A three-phase power module on a centrifuge's drive board needs cooling from above. Positions are from the centre of the module's top face.
- Module: top face 44.4 x 22 mm, flat.
- Two M3 screws come up through the module, 19 mm to each side of the centre along its length, and reach 6.6 mm past its top face.
- The module's live legs stand in two rows, 12.9 mm from its long centre line at most, with their tops 2.9 mm below the top face.
- A plastic drip cover hangs 41.6 mm above the module.
- Thermal resistance to the air: at most 7 K/W. The housing's cooling air drifts past at up to 40 °C, at right angles to the module's length.
- Yearly need: 1,500.

7 K/W in slowly moving air is a matter of surface. A 70 mm length with four fins, 30 mm high overall, has about 16,000 mm². At an assumed 10 W/m²K that gives 1 / (10 x 0.016) = 6.3 K/W, still to be tested. The air crosses the fins, and the outer ones shelter the gaps, so 10 may be too hopeful: 7 K/W needs at least 1 / (7 x 0.016) = 8.9 W/m²K. The test must therefore be made in the housing, with its own draught. The heat sink ends 11.6 mm below the drip cover.

The section is the same along its whole length, so it is sawn from extruded 6063-T6, then drilled and tapped. Black anodising helps it to radiate.

The base is 24 mm wide: it covers the 22 mm module, yet stays inside the outer faces of the leg rows. At 5 mm thick it gives an M3 screw ten turns of thread. The screws come 1.6 mm out of the base, so the fins leave them a 6 mm gap along the centre line. The fins are 1.5 mm thick, at 7.5 mm pitch.

The part in build123d (millimetres):

```python
"""Heat sink."""

from build123d import *

SIDES = (-1, 1)
MODULE_HOLES = [(s * 19, 0) for s in SIDES]
SINK_L, SINK_W, SINK_H, SINK_BASE, FINS, FIN_T = 70, 24, 30, 5, 4, 1.5  # 7 K/W


def sink_section():
    with BuildSketch() as section:
        Rectangle(SINK_W, SINK_BASE, align=(Align.CENTER, Align.MIN))
        with GridLocations((SINK_W - FIN_T) / (FINS - 1), 0, FINS, 1):
            Rectangle(FIN_T, SINK_H, align=(Align.CENTER, Align.MIN))
    return section.sketch


with BuildPart() as sink:
    with BuildSketch(Plane.YZ):
        add(sink_section())
    extrude(amount=SINK_L / 2, both=True)
    with Locations(*MODULE_HOLES):
        Hole(1.5)  # tapped M3

result = sink.part
```
